- Thumb button in a stamp's handle; it works a lock inside.
- Datum: front centre of the lock's boss; mm, with depth counted rearward.
- Boss: 5.6 wide, 4.4 deep, from 1.9 below to 2.0 above the datum. A pocket in its front is 3.1 wide, 1.7 high and 1.5 deep. The lock's bar runs out to both sides of the boss, its top 0.9 below the datum.
- The button must stay on the boss and follow it: 1.4 inward, tilting 4°.
- Handle: front face 10 in front of the datum, with a window 15.5 wide, from 1.7 below to 4.5 above.
- Between handle and boss stands a wall, 2.6 to 4.9 in front of the datum. Its opening is 9.6 wide, from 1.2 below to 1.5 above.
- Two screw bosses: their roots stand 9 apart, from about 5.7 behind the datum. From 1.1 above the datum the bosses are 7.6 apart, from 5.0 behind.
- Fitted from the front, through the window, after the lock and the handle are closed.
- Thumb force: about 4 N in use, 30 N in misuse.
- 100,000 a year.

Only the front is open at assembly, so the button has to push home and hold by itself. A central stem seats in the pocket and takes the thumb's force. Two arms pass the boss and snap behind it.

Each arm is 1.3 mm thick and 12.4 mm long to its barb, and spreads 0.6 mm: 3 x 1.3 x 0.6 / (2 x 12.4²) = 0.8 % strain, little for acetal. The tips taper on the outside, so that they clear the screw bosses while spread.

The cap is 14.8 mm wide and 4.8 mm high, and follows the handle's bowed front. It sits higher than the stem, by 1.3 mm at its middle. The stem is 2.8 x 1.6 mm at the cap, and its draft leaves 2.8 x 1.44 mm at the pocket's mouth. At 30 N it sees 7.4 MPa of pressure and 40.3 MPa of bending there, together 48 MPa. Acetal bears that, but a push on the cap's edge is worse and has to be tried. Two slides meet between the arms to mould the barbs.

The model, in FreeCAD:

```python
"""Lock button. Its stem pushes in a pocket of the lock's boss, and two arms snap round that boss.

The origin is the whole stamp's: the brief's datum lies at (0, -4.8, 115.3). Y runs rearward, Z up.
"""

import math

import FreeCAD as App
import Part
from FreeCAD import Vector

DRAFT = 0.6
FIT = 0.3  # where two moulded pieces must pass: on a pin's diameter, or behind a barb
SEAM = 0.1  # between pieces that stand still
BARB = 0.7  # height of the snaps' barbs
BOW_R = 62
LINK_Y0 = -4.8
LINK_Y1 = -0.4
BUTTON_X, BUTTON_Y, BUTTON_T, BUTTON_Z0, BUTTON_Z1 = 7.4, -14.9, 2.4, 114.2, 119
STEM_X, STEM_H, STEM_Z, STEM_END, BOSS_X, ARM_T = 1.4, 1.6, 115.3, LINK_Y0 + 1.5, 2.8, 1.3
NOSE_L, NOSE_T = 3, 0.5  # the arms' tips taper outside, to spread between the roots of the screw bosses


def prism(points, direction):
    """The closed outline through the points, extruded."""
    return Part.Face(Part.makePolygon(points + points[:1])).extrude(direction)


def bowed(edge, radius):
    """All that lies behind a front which is bowed in plan; edge is its line (apex, z) from the bottom up."""
    (y0, z0), (y1, z1) = edge
    centre = radius - y0
    return Part.makeCone(radius, centre + y1, z1 - z0, Vector(0, centre, z0))


def button_face():
    """The button seen from the front, run forward from its back."""
    x, y, z0, z1 = BUTTON_X, BUTTON_Y + BUTTON_T, BUTTON_Z0, BUTTON_Z1
    left, right = Vector(-x, y, z1 - 0.3), Vector(x, y, z1 - 0.3)
    sides = Part.makePolygon([left, Vector(-x + 0.3, y, z0), Vector(x - 0.3, y, z0), right])
    top = Part.Arc(right, Vector(0, y, z1), left).toShape()
    body = Part.Face(Part.Wire(sides.Edges + [top])).extrude(Vector(0, -BUTTON_T - 1, 0))
    return body.makeFillet(0.5, [e for e in body.Edges if e.BoundBox.YLength > 1])


y, catch, x = BUTTON_Y + BUTTON_T, LINK_Y1 + FIT, BOSS_X + SEAM
tip = catch + 1.8
outline = [(x, y), (x + ARM_T, y), (x + ARM_T - 0.2, tip - NOSE_L), (x + 0.1 + NOSE_T, tip), (x + 0.1, tip), (x - BARB, catch + 0.4), (x - BARB, catch), (x, catch)]
arm = prism([Vector(px, py, BUTTON_Z0) for px, py in outline], Vector(0, 0, BUTTON_Z1 - BUTTON_Z0))
other_arm = arm.mirror(Vector(0, 0, 0), Vector(1, 0, 0))
stem = Part.makeBox(2 * STEM_X, STEM_END - y, BUTTON_Z1 - BUTTON_Z0, Vector(-STEM_X, y, BUTTON_Z0))

# the fork's height narrows toward the tips
end = catch + 2
half = STEM_H / 2
end_half = half - (end - y) * math.tan(math.radians(DRAFT))
height = prism(
    [
        Vector(-BUTTON_X, y, STEM_Z - half),
        Vector(-BUTTON_X, end, STEM_Z - end_half),
        Vector(-BUTTON_X, end, STEM_Z + end_half),
        Vector(-BUTTON_X, y, STEM_Z + half),
    ],
    Vector(2 * BUTTON_X, 0, 0),
)
fork = [piece.common(height) for piece in (arm, other_arm, stem)]

front = bowed([(-BUTTON_Y - 0.5, BUTTON_Z0 - 1), (-BUTTON_Y + 0.5, BUTTON_Z1 + 1)], BOW_R)
button = button_face().common(front).multiFuse(fork).removeSplitter()

result = button
Part.show(result)
```
